- An operator turns this knob with finger and thumb to swing a small cover flap off a port in a switchgear door. Released, the flap hangs shut by its own weight.
- Datum: the pivot axis, at the door's outer face.
- Door: steel sheet 2 mm thick, plus 0.08 mm of paint on each face, with an Ø8.3 hole on the axis.
- Flap: 2 mm steel behind the door, with an Ø4.5 hole on the axis. It must turn together with the knob, all the way round. The heaviest weighs 17 g, centred 27 mm below the axis.
- Room: the nearest port's edge is 19 mm below the axis and must stay clear.
- With the flap shut, no gap at the pivot may admit a 1 mm wire (IP4X).
- Indoors, −5 to 40 °C, with occasional dew.
- Three per panel, 600 panels: 1,800 a year.

This knob is also the flap's pivot, so a single turned part does both jobs. I turn it from free-cutting steel bar and zinc plate it against dew.

The Ø8 stem runs in the door's Ø8.3 hole. It is 2.4 mm long, and the painted sheet is 2.16 mm thick. The flap can therefore be screwed hard against the stem's end, and about 0.24 mm of play still lets it turn and drop. A stem shorter than the sheet would clamp the flap to the door.

The stem is tapped M4, with a hole 11 mm deep from its end. An M4 × 10 screw through the 2 mm flap enters 8 mm and can't bottom.

The head is Ø14 and 13.8 mm long, enough for finger and thumb. Lifting the heaviest flap takes 0.17 N × 27 mm / 7 mm = 0.7 N at its rim, so it has no knurl. It overlaps the hole by 2.85 mm all round, which closes it to a wire, and stays 12 mm from the port. A 1 mm chamfer breaks the front edge.

The part in build123d (millimetres):

```python
"""Port knob."""

from math import radians, sin, tan
from build123d import *

T = 2  # sheet of walls and doors
PLAY = 0.2  # under slides and flaps
PX = (1, 0, 0)
PY = (0, 1, 0)
PZ = (0, 0, 1)
CUT = Mode.SUBTRACT
UP = (Align.CENTER, Align.CENTER, Align.MIN)


def aim(at, way=PZ, x=None):
    """The place at a point whose z axis points the given way."""
    return Plane(at, x_dir=x or (PY if way[0] else PX), z_dir=way).location


def outline(*corners):
    """A face from corners (u, v) or (u, v, radius)."""
    edges, ends = [], []
    for before, corner, after in zip(corners[-1:] + corners[:-1], corners, corners[1:] + corners[:1]):
        point = Vector(*corner[:2])
        if len(corner) == 2:
            ends.append((point, None, point))
            continue
        a, b = ((Vector(*other[:2]) - point).normalized() for other in (before, after))
        half = radians(a.get_angle(b)) / 2
        crown = point + (a + b).normalized() * (corner[2] / sin(half) - corner[2])
        ends.append((point + a * (corner[2] / tan(half)), crown, point + b * (corner[2] / tan(half))))
    for (start, crown, end), following in zip(ends, ends[1:] + ends[:1]):
        if crown is not None:
            edges.append(Edge.make_three_point_arc(start, crown, end))
        if (following[0] - end).length > 1e-6:
            edges.append(Edge.make_line(end, following[0]))
    return Face(Wire(edges))


def turn(*profile, at=Location(), mode=Mode.ADD):
    """Revolves corners (r, z) or (r, z, radius) about the z axis of a place."""
    revolve(outline(*profile).moved(at * Plane.XZ.location), Axis.Z.located(at), mode=mode)


def boss(d, length, way, *points, mode=Mode.ADD):
    with Locations(*[aim(point, way) for point in points]):
        Cylinder(d / 2, length, align=UP, mode=mode)


def bore(d, depth, way, *points):
    boss(d, depth, way, *points, mode=CUT)


with BuildPart() as knob:
    turn((0, -T - PLAY), (4, -T - PLAY), (4, PLAY), (7, PLAY), (7, 13), (6, 14), (0, 14))
    bore(4, 11, PZ, (0, 0, -T - PLAY))

result = knob.part
```
